A hand valve's handle needs a fixed piece round its hub that locks it at 0, 45 and 90 degrees and stops it at both ends of the swing. Distances run along the stem from the pipe's axis: the valve body has a flat at 34 mm across two flanges, together 20 mm thick, with a 0.5 mm chamfer where it meets their outer faces, which are free inward to 27 mm. The hub, 23.8 mm across, turns from 36 to 70.5 mm and is fixed to the stem, with a set screw at 41 mm that a key must reach at 45 degrees. A 10 mm rod crosses the hub at 60 mm; opposite its knob, a sprung 5.8 mm nose reaches 14.5 mm from the stem's axis, and a 9 mm collar face must come to rest 11.1 mm from it. The piece passes 9.8 N m to the body, must not lift off, and is hosed down daily. Yearly need: 5,000.

Washed but not wetted by the product, the sleeve can be 304. It is turned from thick tube, then milled and drilled in a jig.

The 24 mm bore gives the hub 0.2 mm of play and catches the collar's 9 mm face at 11.1 mm. The outside is 31 mm, so the 3.5 mm wall holds the nose, which enters it by 2.5 mm. Three 6 mm holes set the lock places, and a fourth of the same drill lets the key in.

Two legs reach 5 mm down over the flanges with a 20.15 mm gap, so no screws are needed. They bear over a 16 mm width, where they are thick, and flare clear beyond it. At 9.8 N m each land edge takes 9,800 / 16 = 610 N, which should be proved by test. A ledge of 20 mm bore ends 0.3 mm under the hub and stops the sleeve lifting.

The window is open to the top, and its two edges stop the 10 mm rod 90 degrees apart.

The model, in CadQuery:

```python
"""Lock sleeve."""

from math import cos, radians, sin, tan
import cadquery as cq

EDGE, BREAK, LEAD = 0.5, 0.3, 1  # chamfers
FLANGE_T = 10
FLAT_X = 34
SLEEVE_D, SLEEVE_BORE, LEG_X, SLEEVE_END, WINDOW_X = 31, 24, 29, 70, 54
LEG_GAP = 2 * FLANGE_T + 0.15
LEG_LAND, LEG_FLARE = 16, 12  # the legs bear where they are thick and flare clear toward their edges
ROD_X, LOCK_HOLE, SWING, LOCK_STEP = 60, 6, 90, 45
LOCK_ANGLES = range(0, SWING + 1, LOCK_STEP)  # open, throttled and shut
SET_X, SET_ANGLE = 41, 45
HUB_X = 36
LEDGE_BORE, LEDGE_X = 20, HUB_X - 0.3  # the sleeve's ledge under the hub
ROD_D = 10


def nose_way(angle):
    """Where the rod's nose points when the handle is swung by this angle."""
    return cq.Vector(0, -sin(radians(angle)), -cos(radians(angle)))


def radial(x, angle):
    """A plane on the stem's axis that looks along nose_way."""
    return cq.Plane(origin=(x, 0, 0), xDir=(1, 0, 0), normal=nose_way(angle))


def leg_face():
    """The inner face of one leg, as y and z."""
    rise = (SLEEVE_D - LEG_LAND) / 2 * tan(radians(LEG_FLARE))
    return [(SLEEVE_D / 2, LEG_GAP / 2 + rise), (LEG_LAND / 2, LEG_GAP / 2),
            (-LEG_LAND / 2, LEG_GAP / 2), (-SLEEVE_D / 2, LEG_GAP / 2 + rise)]


# between the two legs that straddle the flanges
gap = (
    cq.Workplane("YZ")
    .polyline(leg_face() + [(-y, -z) for y, z in leg_face()])
    .close()
    .extrude(FLAT_X)
    .faces(">X").edges("not |Z").fillet(EDGE)
)

bore = (
    cq.Workplane("YZ", origin=(LEDGE_X, 0, 0))
    .circle(SLEEVE_BORE / 2)
    .extrude(SLEEVE_END - LEDGE_X)
)

# the window's edges stop the rod at open and shut
window = (
    cq.Workplane("YZ", origin=(WINDOW_X, 0, 0))
    .moveTo(-ROD_D / 2, -ROD_D / 2)
    .rect(SLEEVE_D, SLEEVE_D, centered=False)
    .extrude(SLEEVE_END - WINDOW_X)
)

sleeve = (
    cq.Workplane("YZ", origin=(LEG_X, 0, 0))
    .circle(SLEEVE_D / 2)
    .circle(LEDGE_BORE / 2)
    .extrude(SLEEVE_END - LEG_X)
    .cut(bore)
    .faces("<X").edges(cq.selectors.RadiusNthSelector(-1)).chamfer(BREAK)
    .faces(">X").edges(cq.selectors.RadiusNthSelector(-1)).chamfer(LEAD)
    .faces(">X").edges(cq.selectors.RadiusNthSelector(0)).chamfer(BREAK)
    .cut(gap)
    .cut(window)
)

for plane in [radial(ROD_X, angle) for angle in LOCK_ANGLES] + [radial(SET_X, SET_ANGLE)]:
    sleeve = sleeve.cut(cq.Workplane(plane).circle(LOCK_HOLE / 2).extrude(SLEEVE_D))

result = sleeve
```
